- The platform of a wafer aligner's lift. It carries the spindle and its motor.
- Datum: the spindle's axis, y to the rear; z = 0 on top of the lift's back plate, which supports the deck over x -20 to 30, y -31 to -23, and has M3 threads for it at x = -16, 0 and 16, y = -27. The rail's runner lies in front of y = -31.
- Spindle: the lower bearing (24 mm outside, inner ring 15.8) rests at z = 5 and must be centred. Its housing, with a 44 mm flange, stands at z = 6; four M3 screws, on the diagonals of a 37 mm circle, hold it from above.
- Motor: NEMA 17, face at z = 6, shaft down, 58.6 mm behind the spindle, adjustable by ±1.5 mm for the belt.
- Air cylinder: pushes up with 62 N at x = -40, y = 0, through a 6 mm neck with a 10 mm flange. It must not guide the lift sideways.
- Balance spring: 13 mm outside, at x = -27.5, y = -22, upper end at z = 1.5, up to 7 N.
- Cable clip, for the lift's wires: on top, with an M3 screw at x = 19, y = 29.
- Clean air, 15 to 35 °C. 300 a year.

Spindle, motor, cylinder and spring all meet at this height, so one aluminium plate, 6 mm thick, joins them. It is milled, with the bearing's seat bored in it.

That seat is 24 mm wide and only 1 mm deep. The rest of the ring stands out and centres the spindle's housing, so the two pieces need no pins. The 21 mm hole below supports the outer ring alone.

The motor's pilot and screws sit in slots that allow 3 mm of shift to tension the belt.

An ear 16 mm wide reaches out to the cylinder. Its 7 mm hole leaves the neck 0.5 mm free all round, so only the rail guides the lift. A pocket 13.5 mm wide and 1.5 mm deep keeps the spring in place.

A blocked lift bends the plate over 30.5 mm, up to the back plate's corner. Even a strip 30 mm wide, thinned to 4.5 mm by the pocket, sees only 62 x 30.5 / (30 x 4.5² / 6) = 19 MPa.

The model, in FreeCAD:

```python
"""Deck."""

import FreeCAD as App
import Part
from FreeCAD import Vector

UP = Vector(0, 0, 1)
DOWN = Vector(0, 0, -1)
SIDES = (-1, 1)
CLEARANCE = {2.5: 2.9, 3: 3.4, 4: 4.5, 5: 5.5}
EDGE_BREAK = 0.3
CORNER_R = 3.5
SEAT_PLAY = 0.2
CARRIAGE_Z = 114
CARRIAGE_H = 35
MOTOR_PITCH = 31
MOTOR_PILOT = 22
MOTOR_HOLES = [(i * MOTOR_PITCH / 2, j * MOTOR_PITCH / 2) for i in SIDES for j in SIDES]
LIFT_STROKE = 15  # the cylinder's whole stroke: its piston stops on its own rubber bumpers, so that no thrust passes through the guide
PLATE_Z = CARRIAGE_Z + CARRIAGE_H
PLATE_T = 6
PLATE_TOP = PLATE_Z + PLATE_T
PLATE_LEFT = -36
CYLINDER_X = -40
CYLINDER_L = 37
PISTON_ROD_OUT = 3.5
PISTON_ROD_TOP = PLATE_TOP + CYLINDER_L + PISTON_ROD_OUT + LIFT_STROKE
FLOAT_FLANGE_T = 14
FLOAT_HOLE = 7
DECK_Z, DECK_T, DECK_W, DECK_EAR_W = PISTON_ROD_TOP + FLOAT_FLANGE_T, 6, 46, 16
DECK_TOP = DECK_Z + DECK_T
BACK_Y = -23
BACK_T = 8
BACK_FRONT = BACK_Y - BACK_T
DECK_SCREWS_X = (-16, 0, 16)
SPRING_AT = (-27.5, -22)  # from the spindle's axis
SPRING_SEAT_D = 13.5
SPRING_SEAT_DEPTH = 1.5
SPINDLE_BEARING = (12, 24, 6, 15.8)  # 6901: bore, outside, width, inner ring
LOWER_BEARING_Z = DECK_TOP - 1
HOUSING_THROAT = 21
HOUSING_PCD = 37
HOUSING_HOLES = [(i * HOUSING_PCD / 8 ** 0.5, j * HOUSING_PCD / 8 ** 0.5) for i in SIDES for j in SIDES]
BELT_CENTRES = 58.6
BELT_TAKE_UP = 3
DECK_CLIP = (19, 29)  # from the spindle's axis


def drilled(points, face, d, depth):
    """Holes into the face that looks along face."""
    return [Part.makeCylinder(d / 2, depth, Vector(*p), face * -1) for p in points]


def slot(x, y, travel, d):
    """A slot along y, through the deck."""
    r, low, high = d / 2, y - travel / 2, y + travel / 2
    wire = Part.Wire([
        Part.LineSegment(Vector(x + r, low, 0), Vector(x + r, high, 0)).toShape(),
        Part.Arc(Vector(x + r, high, 0), Vector(x, high + r, 0), Vector(x - r, high, 0)).toShape(),
        Part.LineSegment(Vector(x - r, high, 0), Vector(x - r, low, 0)).toShape(),
        Part.Arc(Vector(x - r, low, 0), Vector(x, low - r, 0), Vector(x + r, low, 0)).toShape(),
    ])
    return Part.Face(wire).extrude(Vector(0, 0, DECK_T))


def rims(piece):
    """The outer edges of the lowest and the highest face."""
    return [e for e in piece.Edges if e.BoundBox.ZLength < DECK_T / 2]


def on(points, z):
    return [(x, y, z) for x, y in points]


DECK_SCREWS = [(x, BACK_Y - BACK_T / 2) for x in DECK_SCREWS_X]

half, rear, ear = DECK_W / 2, BELT_CENTRES + DECK_W / 2, DECK_EAR_W / 2
outline = [Vector(x, y, 0) for x, y in (
    (PLATE_LEFT, BACK_FRONT), (half, BACK_FRONT), (half, rear), (-half, rear), (-half, ear),
    (CYLINDER_X - ear, ear), (CYLINDER_X - ear, -ear), (PLATE_LEFT, -ear))]
deck = Part.Face(Part.makePolygon(outline + outline[:1])).extrude(Vector(0, 0, DECK_T))
deck = deck.makeFillet(CORNER_R, [e for e in deck.Edges if e.BoundBox.ZLength > DECK_T / 2])
deck = deck.makeChamfer(EDGE_BREAK, rims(deck))

openings = [Part.makeCylinder(HOUSING_THROAT / 2, DECK_T)]
# NEMA 17, slotted to tension the belt
openings.append(slot(0, BELT_CENTRES, BELT_TAKE_UP, MOTOR_PILOT + SEAT_PLAY))
openings += [slot(x, BELT_CENTRES + y, BELT_TAKE_UP, CLEARANCE[3]) for x, y in MOTOR_HOLES]
deck = deck.cut(openings)

holes = drilled([(0, 0, DECK_T)], UP, SPINDLE_BEARING[1], DECK_TOP - LOWER_BEARING_Z)  # H7
holes += drilled(on([*HOUSING_HOLES, DECK_CLIP], DECK_T), UP, 3, DECK_T)  # M3
holes += drilled([(CYLINDER_X, 0, DECK_T)], UP, FLOAT_HOLE, DECK_T)
holes += drilled([(*SPRING_AT, 0)], DOWN, SPRING_SEAT_D, SPRING_SEAT_DEPTH)
holes += drilled(on(DECK_SCREWS, DECK_T), UP, CLEARANCE[3], DECK_T)
deck = deck.cut(holes)

result = deck
Part.show(result)
```
